In a 100 A socket this contact joins the earth conductor to the plug's earth pin, before any other pole touches. Positions are in mm forward from its rear end.

- Pin: 12 across, enters from the front; first touch at 108, end at 50 when home.
- Spring band: strip 0.8 thick, 10 wide, sits on a 16 diameter near the tip and closes the contact on the pin.
- Front chamber: 18.8 across at the tip, 20.3 at 30, where three rib ends (radii 10.2 to 10.9) take the pull.
- Rear well: 22.2 across at 30, 21.7 at the rear. A pad 9.2 from the axis, up to 4.4, sets the angle.
- Conductor: 25 to 70 mm², through a hole 1 off-centre, away from the screw slot.
- Screws: M10 x 12, reached through a radial slot 90° from the pad.
- 80 N push and pull; fault current; damp air; 10,000 yearly.

Free-cutting brass C360 conducts well enough and suits turning from bar with cross-drilling and tapping. Nickel plating protects it in damp air.

The front bore is 12.1 mm and 71 deep, with room beyond the pin's end. Two crossing slits, 1 mm wide and 45 long, make four fingers. The band sits in a shallow groove, behind a lip only 0.2 mm high so that it can be sprung over the nose. Under it the fingers keep 1.95 mm of wall.

The rear 30 mm swells to 22 mm and tapers to 21.4 to fit the well, which then takes the tightening torque instead of the fingers. Its front shoulder meets the rib ends.

A stranded 70 mm² conductor is nearly 11 mm across, so the wire bore is 11.5 and 27 deep. Set 1 mm off-centre, it leaves about 6 mm of thread for two M10 screws and 4 mm of wall behind the wire. A flat 9 mm from the axis, 1.7 deep and 5 long, meets the pad.

The model, in CadQuery:

```python
"""Earth sleeve, modelled with its rear end at 0. Sizes named _Z are levels in the socket: 0 at its mouth, negative toward the rear."""

from math import radians, tan
import cadquery as cq

FLOAT = 0.3
SEAT_Z = -89
PLATE_THICK = 3
JOINT_Z = SEAT_Z - PLATE_THICK
SHOULDER_Z = JOINT_Z - PLATE_THICK
EARTH_TIP_Z = -17
EARTH_BORE = 12.1
PIN_FLOOR_Z = -88
EARTH_D = 17
SLIT_WIDTH = 1
SLIT_DEPTH = 45
LEAD_IN = 0.6
TERMINAL_D, TERMINAL_END_D, TERMINAL_LENGTH, TERMINAL_CHAMFER = 22, 21.4, 30, 1
FLAT_DEPTH = 2
FLAT_LENGTH = 5
WIRE_BORE, WIRE_DEPTH, WIRE_OFFSET, WIRE_LEAD_IN = 11.5, 27, 1, 0.75  # 4 to 2/0 AWG, or 25 to 70 mm2, to IEC 60309-1
TERMINAL_THREAD = 10
TERMINAL_SCREWS = (8.5, 21)
EARTH_BAND = (16, 0.8, 10, 18)
BAND_LIP = 0.2
BAND_SETBACK = 3
NOSE_LENGTH = 2
TERMINAL_Z = SHOULDER_Z - TERMINAL_LENGTH
POWER_TERMINAL = WIRE_BORE, WIRE_DEPTH, WIRE_OFFSET, TERMINAL_THREAD, TERMINAL_SCREWS, 0


def lean(length, angle):
    return abs(length) * tan(radians(angle))


def profile(*points):
    """A half section of (radius, level) corners."""
    return cq.Workplane("XZ").polyline(points).close()


def turned(*points):
    return profile(*points).revolve(360, (0, 0, 0), (0, 1, 0))


def power_sleeve(diameter, bore, tip_z, band):
    """The sizes of a power sleeve. Its outline runs from the nose, which starts the free band, to the terminal's end at 0."""
    (seat_d, _, width, _), length, r, terminal_r = band, tip_z - TERMINAL_Z, diameter / 2, TERMINAL_D / 2
    lip_r, end_r, under_band = seat_d / 2 + BAND_LIP, TERMINAL_END_D / 2, length - BAND_SETBACK - width / 2
    outline = [(lip_r - 1, length), (lip_r, length - NOSE_LENGTH), (lip_r, under_band), (r, under_band - 1), (r, TERMINAL_LENGTH),
               (terminal_r, TERMINAL_LENGTH), (end_r, TERMINAL_CHAMFER), (end_r - TERMINAL_CHAMFER, 0)]
    return outline, (bore, tip_z - PIN_FLOOR_Z, LEAD_IN), SLIT_DEPTH, band, POWER_TERMINAL


EARTH_SLEEVE = power_sleeve(EARTH_D, EARTH_BORE, EARTH_TIP_Z, EARTH_BAND)


def sleeve(outline, pin_bore, slit, band, terminal):
    """A pin bore slit into four fingers with a seat for their band, and behind it an offset wire bore with tapped cross holes and a flat."""
    (bore, depth, lead_in), (seat_d, _, width, _) = pin_bore, band
    wire_bore, wire_depth, wire_offset, thread, screws, past = terminal
    length, r, wire_r = outline[0][1], bore / 2, wire_bore / 2
    floor, top, bottom = length - depth, length - BAND_SETBACK + FLOAT, length - BAND_SETBACK - width - FLOAT

    body = turned(*outline, (0, 0), (0, floor - 0.5 - lean(r - 0.1, 20)), (r - 0.1, floor - 0.5), (r - 0.1, floor), (r, floor),
                  (r, length - lead_in), (r + lead_in, length))
    body = body.cut(turned((seat_d / 2, top), (seat_d, top), (seat_d, bottom), (seat_d / 2, bottom)))

    slot = cq.Workplane("XY", origin=(0, 0, length)).rect(TERMINAL_D, SLIT_WIDTH).extrude(-slit)
    body = body.cut(slot).cut(slot.rotate((0, 0, 0), (0, 0, 1), 90))

    wire = turned((0, 0), (wire_r + WIRE_LEAD_IN, 0), (wire_r, WIRE_LEAD_IN), (wire_r, wire_depth), (0, wire_depth + lean(wire_r, 31)))
    body = body.cut(wire.translate((-wire_offset, 0, 0)))

    cross_holes = (
        cq.Workplane("YZ", origin=(-wire_offset - past, 0, 0))
        .pushPoints([(0, z) for z in screws])
        .circle(thread / 2)
        .extrude(TERMINAL_D)
    )
    flat = cq.Workplane("XY", origin=(0, max(outline)[0], 0)).rect(TERMINAL_D, 2 * FLAT_DEPTH).extrude(FLAT_LENGTH)
    return body.cut(cross_holes).cut(flat)


result = sleeve(*EARTH_SLEEVE)
```
